This panel closes the back of a robot's torso, carries its screen, and is the service door. Heights count from the floor plate's top, widths from the middle.

- Opening: roof plate's underside at 300.5 mm; side skins' inner faces at ±148.5 mm.
- The torso is a box 300 mm wide, from −4 to 306 mm, with its corners cut off. Each upper cut reaches 111 mm across, 150 mm down and 83 mm forward; each lower one 68 mm across, 100 mm up and 74 mm forward. The panel closes the rear cuts too.
- Tapped M4 holes in bars behind it: ±12 mm, at 6 and 294.5 mm.
- Screen: 1.1 kg, 234 mm high, VESA 75, centre at 154 mm; above 241 mm its back leans away from the panel. Two leads with plugs under 24 mm pass behind it at 61 mm.
- Warm air must leave near the top.
- Damp air; visible.
- 10 a year.

Five faces meet here: the flat back and four slanting corners. I cut them as one 1.5 mm aluminium sheet and fold the corners in, by 43° at the top and 53° at the bottom. Separate corners would need brackets and more screws on a panel that has to come off as a door.

The inner bend radius equals the sheet's thickness. The edges should stop 0.4 mm short of floor, roof and side skins, so the powder-coated panel goes in without scraping. The tabs at floor and roof and the corners' tips do so, and the slanting edges' gap widens to just under 2 mm at the bends. Cut straight from bend to bend, the flat's upright side edges, 69 mm long, would stand 3.4 mm from the side skins and leave an open slit on each side. So the flat is 3 mm wider on each side from 96 to 156 mm, where the skins' own edges stand upright, and keeps the 0.4 mm there. Over the last 5 mm it slants back to the ends of the bends, to stay clear of them, and the gap widens to 3.4 mm at those four points.

Four M4 screws hold it, and the screen stays on when it is taken away. The screen's 11 N hang close to the sheet, so 1.5 mm is enough. A 25 mm hole lets the plugs through, and a split grommet then closes round the leads. Seven slots of 18 × 4 mm let warm air out behind the screen's upper edge, where they are out of sight.

The part in build123d (millimetres):

```python
"""Back panel: x across, y up, z into the torso. Its outside is on z = 0, and the floor plate's top is at y = 439."""

import math
from build123d import *

CLEAR = {2: 2.4, 2.5: 2.9, 3: 3.4, 4: 4.5, 5: 5.5, 6: 6.6}
SKIN_T = 1.5
PLATE_T = 4
TORSO_Z = 435
TORSO_W = 300
TORSO_H = 310
TOP_CUT, LOW_CUT = (83, 111, 150), (74, 68, 100)  # how far each corner's cut reaches forward, across, and down or up
TORSO_Y = TORSO_W / 2
TORSO_TOP = TORSO_Z + TORSO_H
FLOOR_TOP, ROOF_UNDER, SEAM = TORSO_Z + PLATE_T, TORSO_TOP - SKIN_T - PLATE_T, 0.4
WALL_Y = TORSO_Y - SKIN_T
TAB_HALF = {"top": 36, "low": 76}
DOOR_BAR = (64, 16, 12)
DOOR_SCREW_Y = 12
MONITOR_Z = 593
VESA = 75
GROMMET_HOLE = 25
MONITOR_LEAD_Z = 500
ALONG_Y = Plane.ZX
CUT, ORIGIN = Mode.SUBTRACT, [(0, 0)]


def polar(r, degrees):
    return r * math.cos(math.radians(degrees)), r * math.sin(math.radians(degrees))


def square_of(w, h=None):
    return [(x * w / 2, y * (h or w) / 2) for x in (-1, 1) for y in (-1, 1)]


def moved(spots, by, turn=0):
    c, s = polar(1, turn)
    return [(by[0] + x * c - y * s, by[1] + x * s + y * c) for x, y in spots]


def mirrored(half):
    """A whole outline from its right half."""
    return [*half, *[(-x, y) for x, y in reversed(half)]]


def block(x, y, z, mode=Mode.ADD):
    with Locations((sum(x) / 2, sum(y) / 2, sum(z) / 2)):
        Box(abs(x[1] - x[0]), abs(y[1] - y[0]), abs(z[1] - z[0]), mode=mode)


def rod(d, z, spots=ORIGIN, on=Plane.XY, mode=Mode.ADD):
    with Locations(*[on.location * Pos(x, y, sum(z) / 2) for x, y in spots]):
        Cylinder(d / 2, abs(z[1] - z[0]), mode=mode)


def bore(d, z, spots=ORIGIN, on=Plane.XY):
    rod(d, z, spots, on, CUT)


def outline(points, r=0, on=Plane.XY):
    with BuildSketch(on) as sketch:
        with BuildLine():
            Polyline(*points, close=True)
        make_face()
        if r:
            fillet(sketch.vertices(), r)
    return sketch.sketch


def prism(points, z, r=0, on=Plane.XY, mode=Mode.ADD):
    extrude(outline(points, r, on.offset(min(z))), abs(z[1] - z[0]), dir=on.z_dir, mode=mode)


def rectangle(x, y):
    return [(x[0], y[0]), (x[1], y[0]), (x[1], y[1]), (x[0], y[1])]


def fold(a, b, angle, t):
    """The edge a-b of a sheet, the axis of a bend there, and the outer face of its leg."""
    edge = Plane((*a, 0), x_dir=Vector(*b) - Vector(*a), z_dir=(0, 0, -1)).location
    hinge = edge * Pos(0, 0, -2 * t)
    return edge, hinge, Plane(hinge * Rot(-angle, 0, 0) * Pos(0, 0, 2 * t))


def flange(a, b, angle, t, leg, holes=()):
    """Folds a leg up from the edge a-b of a sheet that lies left of it on z = 0. The inside radius is t; leg and holes are (along, out)."""
    along, (edge, hinge, face) = Vector(*b) - Vector(*a), fold(a, b, angle, t)
    strip = outline(rectangle((-t, 0), (0, along.length)), on=Plane(edge * ALONG_Y.location))
    revolve(strip, Axis(hinge.position, -along), angle)
    prism(leg, (-t, 0), on=face)
    for x, y, d in holes:
        bore(d, (-t, 0), [(x, y)], face)


DOOR_SCREWS = [(s * DOOR_SCREW_Y, z) for s in (-1, 1) for z in (FLOOR_TOP + DOOR_BAR[2] / 2, ROOF_UNDER - DOOR_BAR[2] / 2)]


def corner_facet(cut, level, limit, up):
    """One triangular facet of the panel, on its +x side: the ends of its bend, the bend's angle and its free corner."""
    normal = Vector(1 / cut[1], up / cut[2], -1 / cut[0]).normalized()
    angle = math.acos(-normal.Z)
    setback = 2 * SKIN_T * math.tan(angle / 2)
    high, wide = Vector(TORSO_Y - cut[1], level), Vector(TORSO_Y, level - up * cut[2])
    along, out = (wide - high).normalized(), Vector(normal.X, normal.Y).normalized()
    start = high - out * setback
    a = start + along * ((limit - up * 2 * SKIN_T - start.Y) / along.Y)
    b = start + along * ((WALL_Y - SEAM - 2 * SKIN_T - start.X) / along.X)
    y, z = WALL_Y - SEAM, limit - up * SEAM
    tip = Vector(y, z, cut[0] * ((y - high.X) / cut[1] - abs(level - z) / cut[2]))
    reach = ((tip - high) - along * (tip - high).dot(along)).length - setback
    return (a.X, a.Y), (b.X, b.Y), math.degrees(angle), ((tip - a).dot(along), reach)


FACETS = {"top": corner_facet(TOP_CUT, TORSO_TOP, ROOF_UNDER, 1), "low": corner_facet(LOW_CUT, TORSO_Z, FLOOR_TOP, -1)}


def faceted_panel():
    """The panel's sheet, its outside on z = 0, with four facets folded in."""
    beside = [(WALL_Y - SEAM, y) for y in (TORSO_Z + LOW_CUT[2], TORSO_TOP - TOP_CUT[2])]  # between the bends the flat reaches out to the side skins
    prism(mirrored([*FACETS["low"][:2], *beside, *FACETS["top"][1::-1]]), (0, SKIN_T))
    for (a, b, angle, (along, out)), up in zip(FACETS.values(), (1, -1)):
        length = math.dist(a, b)
        for s in (1, -1):
            ends, apex = ([a, b], along) if s * up < 0 else ([b, a], length - along)
            flange(*[(s * x, y) for x, y in ends], angle, SKIN_T, [(0, 0), (length, 0), (apex, out)])


with BuildPart() as part:
    faceted_panel()
    for end, edge in (("top", ROOF_UNDER - SEAM), ("low", FLOOR_TOP + SEAM)):
        block((-TAB_HALF[end], TAB_HALF[end]), (FACETS[end][0][1], edge), (0, SKIN_T))
    bore(CLEAR[4], (0, SKIN_T), DOOR_SCREWS)
    bore(CLEAR[4], (0, SKIN_T), moved(square_of(VESA), (0, MONITOR_Z)))  # VESA 75
    bore(GROMMET_HOLE, (0, SKIN_T), [(0, MONITOR_LEAD_Z)])
    with BuildSketch():  # vents behind the monitor
        with Locations((0, MONITOR_Z + 108)):
            with GridLocations(10, 1, 7, 1):
                SlotOverall(18, 4, rotation=90)
    extrude(amount=SKIN_T, mode=CUT)

result = part.part
```
